Design the hinged blade of a two-bladed drone propeller, 914 mm across, that turns clockwise seen from above. The hinge axis is upright, 31 mm from the shaft. On it sits a brass bush 15 mm outside and 12 mm long, with a groove 3 mm wide and 14.2 mm across at mid-length, which the blade must hold for good. Friction washers of 20 mm press on both faces of the blade's eye, 12 mm apart. The hub's post has a flat face 18.5 mm from the hinge axis toward the shaft; the blade must swing past it and fold by about 90° either way. Each blade lifts 65 N in hover at 2,450 rpm and 118 N in bursts at 3,300 rpm, in sun and spray. The yearly number is 1,200.

Twist and taper repeated 1,200 times a year call for injection moulding. I use nylon with 30 % glass, moulded round the bush so that its groove locks it in.

At 3,300 rpm a blade of about 0.16 kg pulls roughly 3.7 kN. On the 15 mm bush that is 3,700/(15 x 12) = 21 MPa, against 31 on a bare 10 mm pin.

A solid eye 12 mm thick would cool slowly and form voids. The root is therefore an I-section: a 5.4 mm web, a 21 mm boss round the bush, and a 4.2 mm rim that runs out along both edges of the neck. I estimate 31 MPa at the eye in hover and 55 in bursts, still to be tested for fatigue.

The eye is 36 mm across and clears the post by 0.5 mm. Folded just past 90°, the root's straight flank meets the post and stops.

The chord peaks near 91 mm at 190 mm radius. Pitch falls from 20° to 10° at the tip.

The part in FreeCAD (millimetres):

```python
"""Propeller blade CW."""

import math
import FreeCAD as App
import Part
from FreeCAD import Vector

PROP_R, BLADE_PIVOT = 457, 31
BLADE_T, BLADE_EYE_D, SLEEVE_D, BLADE_PLAY = 12, 36, 10, 0.1  # a blade pulls 2 kN in loaded hover and 3.7 kN at full thrust
ROOT_WEB, ROOT_BOSS_D, ROOT_RIM, ROOT_DRAFT = 5.4, 21, 4.2, 0.5  # boss and rim are so much narrower at the top
ROOT_RUN_OUT = [(6, BLADE_EYE_D, BLADE_T), (24, BLADE_EYE_D, 7), (40, 32, 1.6)]  # from the pivot, wide, high
BLADE_GATE_FLAT = 0.5  # at the eye's tail, where the gate is cut off
BLADE_BUSH_D, BLADE_BUSH_GROOVE = 15, (14.2, 3)  # moulded into the eye, which it spares the pin's point load: across; its groove, across and wide
EDGE_LAND = 0.8
BLADE_ROWS = [(31, 35, 17.5, 0, 5.2, 1), (50, 35, 17.5, 0, 5.8, 1), (72, 44, 21, 6, 5.9, 0.9), (100, 66, 25, 18, 5.9, 0.2), (140, 90, 32, 20, 5.6, 0), (190, 91, 33, 18, 5.4, 0),
              (255, 80, 30, 16, 5.1, 0), (340, 64, 25, 14, 4.2, 0), (405, 51, 21, 12, 3.1, 0), (435, 42, 16, 11, 2.3, 0), (PROP_R, 14, -10, 10, 1.6, 0)]


def closed_polygon(points):
    """A closed wire through (x, y, z) corners."""
    corners = [Vector(*p) for p in points]
    return Part.makePolygon(corners + corners[:1])


def spun(*profile):
    """A body of revolution about z from (radius, z) corners."""
    face = Part.Face(closed_polygon([(r, 0, z) for r, z in profile]))
    return face.revolve(Vector(0, 0, 0), Vector(0, 0, 1), 360)


def blade_stations(count=26):
    """BLADE_ROWS at close steps, on curves that pass through them without overshoot."""
    steps = [b[0] - a[0] for a, b in zip(BLADE_ROWS, BLADE_ROWS[1:])]
    rates = [[(v - u) / h for u, v in zip(a, b)] for a, b, h in zip(BLADE_ROWS, BLADE_ROWS[1:], steps)]
    slopes = [rates[0], *([2 * p * q / (p + q) if p * q > 0 else 0 for p, q in zip(a, b)] for a, b in zip(rates, rates[1:])), rates[-1]]
    rows = []
    for i in (0, 0.25, 0.5, 0.75, 1, 1.5, 2, 2.5, *range(3, count)):  # closer along the neck
        r = BLADE_PIVOT + i * (PROP_R - BLADE_PIVOT) / (count - 1)
        k = max(j for j in range(len(steps)) if BLADE_ROWS[j][0] <= r + 1e-6)
        t, h = (r - BLADE_ROWS[k][0]) / steps[k], steps[k]
        rows.append([(1 + 2 * t) * (1 - t) ** 2 * a + t * (1 - t) ** 2 * h * p + t * t * (3 - 2 * t) * b + t * t * (t - 1) * h * q
                     for a, b, p, q in zip(BLADE_ROWS[k], BLADE_ROWS[k + 1], slopes[k], slopes[k + 1])])
    return rows


def chord_point(row, share, height=0):
    """A point of a blade section: a share of the chord behind the leading edge, and a height above the chord."""
    r, chord, lead, pitch = row[:4]
    ahead, pitch = lead - share * chord, math.radians(pitch)
    return Vector(r - BLADE_PIVOT, ahead * math.cos(pitch) - height * math.sin(pitch), ahead * math.sin(pitch) + height * math.cos(pitch))


def blade_section(row):
    thick, full = row[4] - EDGE_LAND, row[5]
    shares = [(1 - math.cos(k * math.pi / 10)) / 2 for k in range(11)]
    swell = [full * math.sqrt(1 - (2 * s - 1) ** 6) + (1 - full) * 2.6 * math.sqrt(s) * (1 - s) for s in shares]
    upper, lower = ([chord_point(row, s, side * (EDGE_LAND / 2 + part * thick * h)) for s, h in zip(shares, swell)] for side, part in ((1, 0.9 - 0.4 * full), (-1, 0.1 + 0.4 * full)))
    skins = []
    for points in (upper, lower[::-1]):
        curve = Part.BSplineCurve()
        curve.interpolate(Points=points, Parameters=[float(k) for k in range(11)])
        skins.append(curve.toShape())
    return Part.Wire([skins[0], Part.makeLine(upper[-1], lower[-1]), skins[1], Part.makeLine(lower[0], upper[0])])


def blade_bush_profile():
    bore, outer, waist, end, edge = (SLEEVE_D + BLADE_PLAY) / 2, BLADE_BUSH_D / 2, BLADE_BUSH_GROOVE[0] / 2, BLADE_T / 2, BLADE_BUSH_GROOVE[1] / 2
    return [(bore, -end), (outer, -end), (outer, -edge), (waist, -edge), (waist, edge), (outer, edge), (outer, end), (bore, end)]


def root_section(x, wide, high):
    """Half of the root's I-section, so far out from the pivot; a lower rim thins the web with it."""
    web, foot = min(ROOT_WEB, high - 0.2) / 2, wide / 2 - ROOT_RIM
    upper = [(0, web), (foot, web), (foot + ROOT_DRAFT, high / 2), (wide / 2 - 0.08, high / 2)]
    return [(x, y, z) for y, z in (*upper, (wide / 2, 0), *[(y, -z) for y, z in reversed(upper)])]


def blade_root():
    boss, web, top = ROOT_BOSS_D / 2, ROOT_WEB / 2, BLADE_T / 2
    halves = [root_section(0, BLADE_EYE_D, BLADE_T), *[root_section(*row) for row in ROOT_RUN_OUT]]
    root = Part.Face(closed_polygon(halves[0])).revolve(Vector(0, 0, 0), Vector(0, 0, 1), 180)
    sections = [closed_polygon([*half[1:-1], *[(x, -y, z) for x, y, z in reversed(half[1:-1])]]) for half in halves]
    root = root.fuse(Part.makeLoft(sections, True, True)).removeSplitter()
    hub = spun((0, -top), (boss, -top), (boss + ROOT_DRAFT, -web), (boss + ROOT_DRAFT, web), (boss, top), (0, top))
    return root.fuse(hub).removeSplitter()


def make_blade_anticlockwise():
    eye = BLADE_EYE_D / 2
    blade = Part.makeLoft([blade_section(row) for row in blade_stations()], True, False, False, 8)
    blade = blade.fuse(blade_root()).removeSplitter()
    blade = blade.cut(spun((0, -BLADE_T / 2), *blade_bush_profile()[1:-1], (0, BLADE_T / 2)))
    gate = [(BLADE_GATE_FLAT, 0), (BLADE_GATE_FLAT + 0.2, BLADE_T), (-1, BLADE_T), (-1, -BLADE_T), (BLADE_GATE_FLAT + 0.2, -BLADE_T)]
    gate_face = Part.Face(closed_polygon([(x - eye, -eye, z) for x, z in gate]))
    return blade.cut(gate_face.extrude(Vector(0, 2 * eye, 0)))


result = make_blade_anticlockwise().mirror(Vector(0, 0, 0), Vector(0, 1, 0))
Part.show(result)
```
